The piston of an oil cylinder runs in this piece, and switches outside must sense a magnet in the piston through its wall.

Datum: its front end face and axis. The covers bear on both ends, 244 mm apart, and enter 8 mm with Ø39.95 spigots. Each spigot has an O-ring of 2 mm cord, centred 4.8 mm from the end. The piston is made for a 40 H8 bore. Its seal is 41.2 mm across when free and has to go in from an end. Four 6 mm tie rods run alongside on a 37 mm square and press the covers together with 23 kN.

The oil is at 3.5 MPa, 5.25 MPa in the proof test, and up to 9 MPa for a moment as the piston stops. Speed is 300 mm/s. Make 2,000 a year.

The magnet rules out ordinary steel, so this is drawn 304 tube, sawn, faced and honed. The bore runs straight through at 40 mm, which lets the hone pass out at both ends.

The tie rods' inner sides lie 23.2 mm from the axis. An outside diameter of 45 mm leaves 0.7 mm to them and gives a 2.5 mm wall. At 9 MPa the hoop stress is 9 × 20/2.5 = 72 MPa.

Each end has a lead-in 2 mm long that opens to 41.8 mm, 0.3 mm a side over the free piston seal. It ends before the O-ring, so the ring seals on the full bore. What remains of the end face, from 41.8 to 44.6 mm, is 190 mm². The clamp puts 23,000/190 = 121 MPa on it, below the yield of 304.

The part in build123d (millimetres):

```python
"""Tube 40."""

from typing import NamedTuple
from build123d import *

class Thread(NamedTuple):
    d: float
    pitch: float
    length: float


class Hexagon(NamedTuple):
    flats: float
    height: float


class Size(NamedTuple):
    """What changes with the bore."""
    bore: int  # H8, honed
    tube: int  # outside
    cover: int  # side of the square
    tie_square: int
    rod: int  # f7 over the chrome
    flats: int  # the rod's spanner flats
    rod_end: Thread  # ISO 261 fine
    rod_nut: Hexagon  # thin nut, fine pitch, ISO 8675
    nose: int  # mounting pilot, f8
    gland_pilot: int
    seal: int  # outside of the rod seal
    bush: int  # outside
    sleeve: int  # front cushion bore
    chamber: int  # under the front port
    hub: int  # the piston's stop face


BORE_40 = Size(bore=40, tube=45, cover=50, tie_square=37, rod=16, flats=13, rod_end=Thread(12, 1.25, 24), rod_nut=Hexagon(18, 6), nose=30,
               gland_pilot=36, seal=24, bush=27, sleeve=20, chamber=22, hub=24)
STROKE = 200
TRAVEL = STROKE + 0.5  # from stop to stop, so that the stroke holds to +1/-0
SPIGOT = 8
PISTON, PLATE = 17.5, 10  # the piston's two halves
TUBE = TRAVEL + PISTON + PLATE + 2 * SPIGOT
BREAK = 0.2
TUBE_LEAD_IN, TUBE_DROP = 2, 0.9  # opens 0.3 a side over the free piston seal


class Version(NamedTuple):
    name: str
    size: Size
    x: int  # of the front cover's face
    y: int
    out: int  # how far the rod stands out of its home position
    nut: int  # the lock nut, ahead of the rod's shoulder; it is only run on, until the user jams it against a rod end


PLAIN = Version("plain", BORE_40, x=69, y=251, out=76, nut=12)
PLUGGED = Version("plugged", BORE_40, x=-105, y=-237, out=0, nut=8)
SMALL = (PLAIN, PLUGGED)
CUT = Mode.SUBTRACT


def section(*points, plane=Plane.XY):
    """Half section of a round piece: (x, radius) on XY, (radius, z) on XZ."""
    with BuildSketch(plane) as half:
        Polygon(*points, align=None)
    return half.sketch


def band(start, end, d, inner=0):
    """Half section of a cylinder or ring about X."""
    return section((start, inner / 2), (end, inner / 2), (end, d / 2), (start, d / 2))


def bevel(x, d, length, drop):
    """Half section of the wedge that a lead-in or taper takes off the corner of diameter d at x."""
    return section((x, d / 2), (x + length, d / 2), (x, d / 2 - drop))


def rims(part, *places):
    """The round edges about X at these (x, diameter)."""
    return part.edges().filter_by(GeomType.CIRCLE).filter_by(lambda e: any(abs(e.arc_center.X - x) + abs(2 * e.radius - d) < 1e-4 for x, d in places))


def make_tube(size):
    with BuildPart() as tube:
        revolve(band(0, TUBE, size.tube, size.bore), Axis.X)
        chamfer(rims(tube, (0, size.tube), (TUBE, size.tube)), BREAK)
        revolve(bevel(0, size.bore, TUBE_LEAD_IN, -TUBE_DROP), Axis.X, mode=CUT)  # lead-ins for the seals
        revolve(bevel(TUBE, size.bore, -TUBE_LEAD_IN, -TUBE_DROP), Axis.X, mode=CUT)
    return tube.part


result = [make_tube(v.size) for v in SMALL][0]
```
